The owner of a pool robot lifts its filter basket out by a folding handle. The basket has two eyes, 4.8 mm across, facing each other in walls 2 mm thick whose inner faces are 269 mm apart. The load is 43 N: wet debris and the basket itself. Folded down, the handle must lie inside the basket's raised edge, which stands 57.5 mm from the eyes' axis, and rest on the rim just below it. Raised, it needs room for fingers. It stays in chlorinated or salted water, must go in without tools or loose parts, and is made 40,000 times a year.

One piece of wire can be handle, hinge and fastening together. I bend hard-drawn stainless 316, 4 mm thick, four times at a 6 mm radius: a crossbar, two legs 52 mm long that splay by 4° each, and tips that turn outward into the eyes. To fit it, the legs are squeezed together by about 10.5 mm each and spring back.

At mid-span the crossbar sees 43 × 269 / 4 = 2,890 N mm. Over 6.3 mm³ that is about 460 MPa, which hard-drawn wire bears and soft wire wouldn't. The bent bar also tips the legs inward. Upright legs 55 mm long would come in by some 4.5 mm at each eye. Their tips would reach 4.8 mm past the wall, or 6.8 mm past its inner face, so under full load only 2.3 mm of each would be left in its eye. That isn't enough: a basket that slides 2.3 mm sideways would drop off one tip, as the bends would by then be too far from the walls to stop it. So the two bends at the crossbar are opened from 90° to 94°, and the legs are 52 mm long. The opened bends set each tip 3.6 mm further out, and the shorter legs come in by 4.3 mm. Then 6.1 mm is left under load, and the bends stop the slide after about 2 mm. The squeeze at fitting takes some 530 MPa, which the hard-drawn wire also bears.

The opened bail needs the shorter legs to fold inside the raised edge: without load, its tip bends jam in the eyes and hold each leg in by about 2 mm, which bows the crossbar outward by some 2.3 mm. On 55 mm legs it would reach 55 + 2 + 2.3 = 59 mm from the eyes' axis and foul the edge at 57.5 mm. On 52 mm legs it reaches 56 mm, and still leaves over 40 mm for fingers when raised.

The model, in CadQuery, shows the bail as it is bent, before the eyes hold its legs in:

```python
"""Bail."""

import cadquery as cq

COAMING = (58, 167.5, 134.5)
BAIL_D = 4
BAIL_L = 52
BAIL_BEND = 6
BAIL_SPLAY = 3.6  # each leg leans out by this much, as the bends at the crossbar are opened to 94 degrees
BAIL_Y, BAIL_TIP = COAMING[2] - BAIL_BEND + 1, COAMING[2] + 7 + BAIL_SPLAY
BAIL_CANT = (BAIL_TIP - BAIL_Y - BAIL_SPLAY) * BAIL_SPLAY / BAIL_L  # keeps the tips square to the legs, and so level under load

path = cq.Wire.makePolygon(
    [
        cq.Vector(BAIL_CANT, -BAIL_TIP, 0),
        cq.Vector(0, -BAIL_Y - BAIL_SPLAY, 0),
        cq.Vector(BAIL_L, -BAIL_Y, 0),
        cq.Vector(BAIL_L, BAIL_Y, 0),
        cq.Vector(0, BAIL_Y + BAIL_SPLAY, 0),
        cq.Vector(BAIL_CANT, BAIL_TIP, 0),
    ]
).fillet(BAIL_BEND)

bail = (
    cq.Workplane(cq.Plane(origin=(BAIL_CANT, -BAIL_TIP, 0), xDir=(0, 0, 1), normal=(-BAIL_SPLAY, BAIL_L, 0)))
    .circle(BAIL_D / 2)
    .sweep(path)
)

result = bail
```
